A site crane hoists a 1,400 kg machine by a sling round a 30 mm steel bar, which a pair of these parts carries above a steel box-section boom, one on each side. With the bar's axis as datum, the boom's top is 68 mm below, its flat sides are 120 mm apart and begin 84 mm below, and a bracket on one side reaches up to 138 mm below the axis. While the machine hangs, its boom slopes 25° down to the tip, so the pull leans 25° from square to the boom, toward its tail. Allow twice the machine's weight for crane shocks, and let one part carry it all, since the sling can slide to one end of the bar; 400 are needed a year, for outdoor use.

The worst load on one ear is 1,400 × 9.81 × 2 = 27.5 kN upward. A flat plate welded to the boom's side takes this in its own plane. I cut it by laser from 12 mm S355.

The head has a 28 mm radius round a 30.4 mm hole, in which the bar is welded. The wall round the hole is 12.8 mm at its thinnest. Even if only two strips of 12.8 × 12 mm carried the load, the stress there would be 27,500 / 307 = 90 MPa, about a quarter of yield.

Below the bar, the ear spreads to a foot 154 mm long, from 42 mm on one side of the axis to 112 mm on the other. It overlaps the boom's flat side by 46 mm, for welds along the foot and up both ends. The longer side faces the boom's tip, since the line of the leaning pull, carried on down, crosses the overlap about 50 mm to that side of the axis. The lower edge is 130 mm under the axis and clears the bracket by 8 mm.

The part in CadQuery (millimetres):

```python
"""Lifting ear."""

import math
import cadquery as cq

WELD_PLAY = 0.4
CHEEK_T = 12
LIFTING_BAR_D = 30
EYE_R = 28


def tangent_point(y, z, side):
    """Where the tangent from (y, z) touches the round eye. Side: 1 anticlockwise from the point, -1 clockwise."""
    angle = math.atan2(z, y) + side * math.acos(EYE_R / math.hypot(y, z))
    return EYE_R * math.cos(angle), EYE_R * math.sin(angle)


result = (
    cq.Workplane("YZ")
    .moveTo(-42, -130)
    .lineTo(112, -130)
    .lineTo(112, -60)
    .lineTo(*tangent_point(112, -60, 1))
    .threePointArc((0, EYE_R), tangent_point(-42, -130, -1))
    .close()
    .moveTo(0, 0)
    .circle((LIFTING_BAR_D + WELD_PLAY) / 2)
    .extrude(CHEEK_T)
)
```
